- Keeps a camera from slipping and scratching on the metal tray of a camera head.
- Tray: flat deck 122 mm wide. Measured from the back of its upright leg, the deck starts at 12 and ends at 139, with 12 mm corner radii. A middle lobe tapers from 68 wide to 30 and ends at 157.5.
- Two slots in the deck, 6.6 × 94 mm, centred across it at 61 and 101 from the leg. Camera screws of 1/4-20 slide along them.
- The screws stand 6.5 mm out of the deck, and the camera needs 4.5 mm of thread.
- Load: a 40 N camera, tilted up to 45°.
- Glued to the deck.
- Indoors, wiped clean; 2,000 a year.

The thread sets the thickness: 6.5 − 4.5 = 2 mm. Any thicker and the camera would lose grip on its screw.

At 45° the camera slides with 28 N and presses with 28 N. With a friction of 0.5 the screw has to add another 28 N of clamping, which finger tightening gives easily. Rubber is the plain choice for that, and it doesn't mark the camera.

The outline follows the deck 3 mm inside its edge, so no rubber overhangs where it could be peeled up. The slots are 8 mm wide, 0.7 mm more on each side than the tray's, so the screws don't catch the rubber when they slide.

A flat sheet with two slots is one stroke of a steel-rule die.

The part in CadQuery (millimetres):

```python
"""Mat, lying on the tray's deck at z = 0.

y is measured from the back of the tray's leg; the deck's middle is at x = 24.
"""

import math
import cadquery as cq

TRAY_T, TRAY_R, TRAY_FRONT, TRAY_REAR, TRAY_END, TRAY_TIP = 5, 7, -37, 85, 139, 157.5
LOBE_HALF, LOBE_TIP_HALF, CAMERA_SLOT_W, CAMERA_SLOTS, MAT_T, MAT_EDGE = 34, 15, 6.6, (61, 101), 2, 3

middle = (TRAY_FRONT + TRAY_REAR) / 2
half = (TRAY_REAR - TRAY_FRONT) / 2 - MAT_EDGE
start = TRAY_R + TRAY_T + MAT_EDGE
end = TRAY_END - MAT_EDGE
tip = TRAY_TIP - MAT_EDGE

# The lobe's slanted sides, moved inward by the edge
slant = math.atan2(TRAY_TIP - TRAY_END, LOBE_HALF - LOBE_TIP_HALF)
shift = MAT_EDGE * math.tan(slant / 2)
lobe_half = LOBE_HALF - shift
lobe_tip_half = LOBE_TIP_HALF - shift

mat = (
    cq.Workplane("XY", origin=(middle, 0, 0))
    .polyline([
        (half, start), (half, end), (lobe_half, end), (lobe_tip_half, tip),
        (-lobe_tip_half, tip), (-lobe_half, end), (-half, end), (-half, start),
    ])
    .close()
    .extrude(MAT_T)
)

# Corners concentric with the deck's
for x, y, r in (
    (half, end, 12 - MAT_EDGE),
    (lobe_half, end, 8 + MAT_EDGE),
    (lobe_tip_half, tip, 16 - MAT_EDGE),
):
    for s in (-1, 1):
        corner = cq.selectors.NearestToPointSelector((middle + s * x, y, MAT_T / 2))
        mat = mat.edges("|Z").edges(corner).fillet(r)

# Camera slots, 0.7 wider all round than the tray's
slots = (
    cq.Workplane("XY")
    .pushPoints([(middle, y) for y in CAMERA_SLOTS])
    .slot2D(TRAY_REAR - TRAY_FRONT - 2 * 14 + 2 * 0.7, CAMERA_SLOT_W + 2 * 0.7)
    .extrude(MAT_T)
)

result = mat.cut(slots)
```
